This panel covers the rear and right of a portable recorder's top, lets the speaker sound through and carries the tuning scale; buyers expect the feel of a camera. From the case's front left lower corner (x right, y rear, z up), its outside must finish flush at x 0 and 174, y 116 and z 40, over an ABS body 172.4 mm wide with its rear at y 115.4, its top at z 39.4 and a shoulder at z 33, which grows 0.31 mm wider between 20 and 40 °C. It borders a lens ending at y 35.1 and a lid ending at x 107.3 and y 96.8, whose rear edge swings rearward and down as it opens; it leaves openings of 26 x 10.6 mm at (21.1, 104.9) and 5.1 x 6.2 mm at (39.3, 103.4), and covers a 46 mm speaker opening at (137, 81), dust cloth over x 109.6 to 171 and y 51 to 110.4, and a pointer travelling from x 120 to 162; 100,000 are needed a year.

Metal gives the feel that is asked for, so the panel is drawn from 0.6 mm aluminium 5052 and lacquered. Its skirts end at z 33.2, just above the shoulder. At each side 0.2 mm stays free, 0.4 mm in all, as the body outgrows the aluminium by 0.31 - 0.08 = 0.23 mm. The top edge has an inner radius of 1.4 mm, over twice the thickness, so that it bends without cracking.

The gap to the lid is 0.45 mm at the side and 0.9 mm at the rear, where the lid's edge swings.

The grille has 30 x 29 holes of 1.3 mm at 2.02 mm pitch. That opens 33% of the area and leaves webs of 0.72 mm, wider than the sheet is thick. Columns near the bent edge are pierced after the draw, which would distort them. The field stays within the cloth.

Thirteen scale ticks, 15 mm long, are coined 0.2 mm deep and span 48.7 mm, more than the pointer's travel.

The model, in CadQuery:

```python
"""Top panel."""

import cadquery as cq

WIDTH, DEPTH = 174, 116
HEIGHT = 40
SHOULDER = 33
SKIN = 0.6
WALL = 1.8
EDGE_R = 2
CORNER_R = 3.5
TOP = HEIGHT - SKIN
CEILING = TOP - WALL
SKIRT = SHOULDER + 0.2  # lower edge of the aluminium skins
BAND_Y = 12.7
LID_X, LID_Y, SEAM = 107.3, (24.3, 96.8), 0.45
PANEL_Y = LID_Y[1] + 2 * SEAM  # the lid's rear edge swings through a double seam
GRILLE, GRILLE_COUNT, GRILLE_PITCH, GRILLE_D = (140.3, 80.7), (30, 29), 2.02, 1.3
TICKS, TICK_COUNT, TICK_PITCH, TICK_LENGTH, ENGRAVE = (141, 43.2), 13, 4.06, 15, 0.2
LENS_Y = (32.2, 35.2)
MEMORY, MEMORY_HOLE = (39.3, 103.4), (5.1, 6.2)
BEZEL = (21.1, 104.9)
BEZEL_SIZE = (26, 10.6)


def cap(inset, bottom):
    """The rounded upper case behind the front band, so far inside the skins' outer face."""
    return (
        cq.Workplane("XY", origin=(inset, BAND_Y, bottom))
        .box(WIDTH - 2 * inset, DEPTH - inset - BAND_Y, HEIGHT - inset - bottom, centered=False)
        .edges("|Z and >Y")
        .fillet(CORNER_R - inset)
        .edges(">Z")
        .edges("not <Y")
        .fillet(EDGE_R - inset)
    )


def skin(corners, inner_corner, r):
    """The part of the aluminium cover that lies within these corners."""
    outline = (
        cq.Workplane("XY", origin=(0, 0, SHOULDER))
        .polyline(corners)
        .close()
        .extrude(HEIGHT + 1 - SHOULDER)
        .edges("|Z")
        .edges(cq.selectors.NearestToPointSelector((*inner_corner, (SHOULDER + HEIGHT + 1) / 2)))
        .fillet(r)
    )
    return cap(0, SKIRT).cut(cap(SKIN, SKIRT)).intersect(outline)


THROUGH_TOP = (CEILING - 1, HEIGHT + 1)


def aperture(place, size, z, r):
    return (
        cq.Workplane("XY", origin=(*place, z[0]))
        .box(*size, z[1] - z[0], centered=(True, True, False))
        .edges("|Z")
        .fillet(r)
    )


def ticks():
    tick = (
        cq.Workplane("XZ")
        .polyline([(-ENGRAVE, 0), (0, -ENGRAVE), (ENGRAVE, 0)])
        .close()
        .extrude(TICK_LENGTH / 2, both=True)
        .val()
    )
    return (
        cq.Workplane("XY", origin=(*TICKS, HEIGHT))
        .rarray(TICK_PITCH, 1, TICK_COUNT, 1)
        .eachpoint(lambda place: tick.moved(place), useLocalCoordinates=True)
    )


x, y = LID_X + SEAM, PANEL_Y
grille = (
    cq.Workplane("XY", origin=(*GRILLE, HEIGHT))
    .rarray(GRILLE_PITCH, GRILLE_PITCH, *GRILLE_COUNT)
    .circle(GRILLE_D / 2)
    .extrude(-2 * SKIN)
)

result = (
    skin(
        [(-1, y + 1), (EDGE_R, y), (x, y), (x, LENS_Y[1]), (WIDTH + 1, LENS_Y[1]), (WIDTH + 1, DEPTH + 1), (-1, DEPTH + 1)],
        (x, y),
        1.2,
    )  # its left corner gives way to the lid's
    .cut(aperture(BEZEL, BEZEL_SIZE, THROUGH_TOP, 1.3))
    .cut(aperture(MEMORY, MEMORY_HOLE, THROUGH_TOP, 1.2))
    .cut(ticks())
    .cut(grille)
)
```
